- Keeps the seam between a robot's plastic hood and its left side panel shut and flush. The hood must still lift off.
- Datum: the centre of an 8.5 mm hole in the panel's flange, on its outer face. The flange is 3.5 mm thick.
- The hood goes on in a straight line, 26 degrees from square to the flange; the hole points the same way.
- The hood's inner face is doubly curved, and stands about 19 mm outboard of the datum at the seam. The part belongs to the hood.
- Load: 150 N sideways when someone leans on the hood.
- Nothing may show outside.
- 100 a year.

A peg on the hood drops into the flange's hole as the hood goes on. It has to point along the hood's path, so it leans 26 degrees from square to the flange. Its foot must also match a doubly curved shell. Sintered PA12 gives both shapes without a tool, which suits 100 a year.

The block's outer face follows the shell with 0.1 mm left for adhesive, so it needs no screw through the hood. Its underside stays 2 mm above the flange at the hole, and 1.6 mm at the block's inboard edge, as the flange falls 3 degrees outboard; so the block never holds the seam open.

The peg is 8 mm thick, with 0.25 mm of play all round. It tapers to 4 mm at the tip to find the hole. With 150 N at about 4 mm from the block it bends at 12 MPa, well within what PA12 bears.

The model, in CadQuery:

```python
"""Left lower seam block, where it sits in the robot: x points to the left, y to the rear, z up, and the origin is on the floor under the drive axle.
The datum, the centre of the flange's hole, is at (280, -424.3, 515.9)."""

from math import cos, radians, sin, sqrt, tan
import cadquery as cq

BOND = 0.1  # glue line
WALL = 3.5
DRAFT = 3
SEAM_GAP = 1
HALF_WIDTH = 327
SIDE_CROWN_R, SIDE_CROWN_Y, SIDE_CROWN_Z = 6000, 80, 320  # each side is part of a sphere
PANEL_RIM_X = 270
PANEL_EDGE = [(-459, 370), (-362, 784)]  # the panel's corners (y, z) at the ends of this seam
HOOD_ROWS = [
    (-556, 26, -508, 22, 14, 34), (-548, 160, -492, 154, 15, 38), (-534, 295, -472, 286, 17, 44), (-513, 430, -448, 418, 21, 48),
    (-487, 565, -417, 550, 28, 56), (-453, 698, -381, 678, 36, 62), (-416, 800, -340, 757, 41, 72), (-362, 878, -294, 800, 39, 90),
    (-285, 937, -232, 836, 31, 98), (-165, 988, -120, 886, 22, 100), (-40, 1033, 0, 934, 17, 96), (90, 1072, 120, 978, 14, 88),
    (175, 1097, 202, 1004, 14, 82), (260, 1112, 284, 1026, 14, 76),
]
HOOD_LEAN, HOOD_SKIRT = 5, 40
HOOD_PULL = 39  # degrees above level at which the hood leaves its tool
SEAM_X = 280
SEAM_PEG = 150  # along the seam
PEG_D = 8
X = cq.Vector(1, 0, 0)
PULL = cq.Vector(0, -cos(radians(HOOD_PULL)), sin(radians(HOOD_PULL)))


def side_x(y, z):
    return HALF_WIDTH - SIDE_CROWN_R + sqrt(SIDE_CROWN_R**2 - (y - SIDE_CROWN_Y) ** 2 - (z - SIDE_CROWN_Z) ** 2)


def on_seam(along):
    """A place on the flange of a side panel, under the hood: z points out of the flange, x to the side."""
    start, end = (cq.Vector(0, *c) for c in PANEL_EDGE)
    way = (end - start).normalized()
    out = X.cross(way)
    point = start + way * along + X * SEAM_X - out * ((SEAM_X - PANEL_RIM_X) * tan(radians(DRAFT)))
    return cq.Plane(origin=point, xDir=X, normal=out)


def hood_section(crown_y, crown_z, seam_y, seam_z, rise, shoulder, inset):
    """Crown, two shoulders and two leaning skirts, square to the hood's run."""
    up = cq.Vector(0, crown_y - seam_y, crown_z - seam_z)
    half, lean = side_x(seam_y, seam_z), radians(HOOD_LEAN)
    crown_r = half**2 / (2 * rise)
    hub = cq.Vector(0, up.Length - crown_r)
    out, along = cq.Vector(cos(lean), sin(lean)), cq.Vector(-sin(lean), cos(lean))
    foot = cq.Vector(half, 0) - out * shoulder - hub
    centre = hub + foot + along * (sqrt((crown_r - shoulder) ** 2 - foot.dot(out) ** 2) - foot.dot(along))
    top = (centre - hub).normalized()
    right = [cq.Vector(half, 0) - out * inset - along * (HOOD_SKIRT + inset)]
    right += [centre + v.normalized() * (shoulder - inset) for v in (out, out + top, top)]
    right = [(p.x, p.y) for p in right]
    left = [(-x, y) for x, y in right]
    return (
        cq.Workplane(cq.Plane(origin=(0, seam_y, seam_z), xDir=X, normal=X.cross(up)))
        .moveTo(*right[0])
        .lineTo(*right[1])
        .threePointArc(right[2], right[3])
        .threePointArc((0, up.Length - inset), left[3])
        .threePointArc(left[2], left[1])
        .lineTo(*left[0])
        .close()
        .val()
    )


def hood_body(inset=0.0):
    return cq.Workplane(obj=cq.Solid.makeLoft([hood_section(*row, inset) for row in HOOD_ROWS]))


def seam_block(along):
    """Bonded into the hood as it sits on the panels; its peg keeps the seam shut and flush"""
    place = on_seam(along)
    peg = (
        cq.Workplane(cq.Plane(origin=place.origin, xDir=X, normal=X.cross(PULL * -1)))
        .polyline([(0, -8), (PEG_D / 2, -8), (PEG_D / 2, 8), (PEG_D / 4, 15), (0, 15)])
        .close()
        .revolve(360, (0, 0), (0, 1))
    )
    return (
        cq.Workplane(place)
        .workplane(offset=2 * SEAM_GAP)
        .moveTo(21, 0)
        .rect(58, 50)
        .extrude(23 - 2 * SEAM_GAP)
        .intersect(hood_body(WALL + BOND))
        .union(peg)
    )


result = seam_block(SEAM_PEG)
```
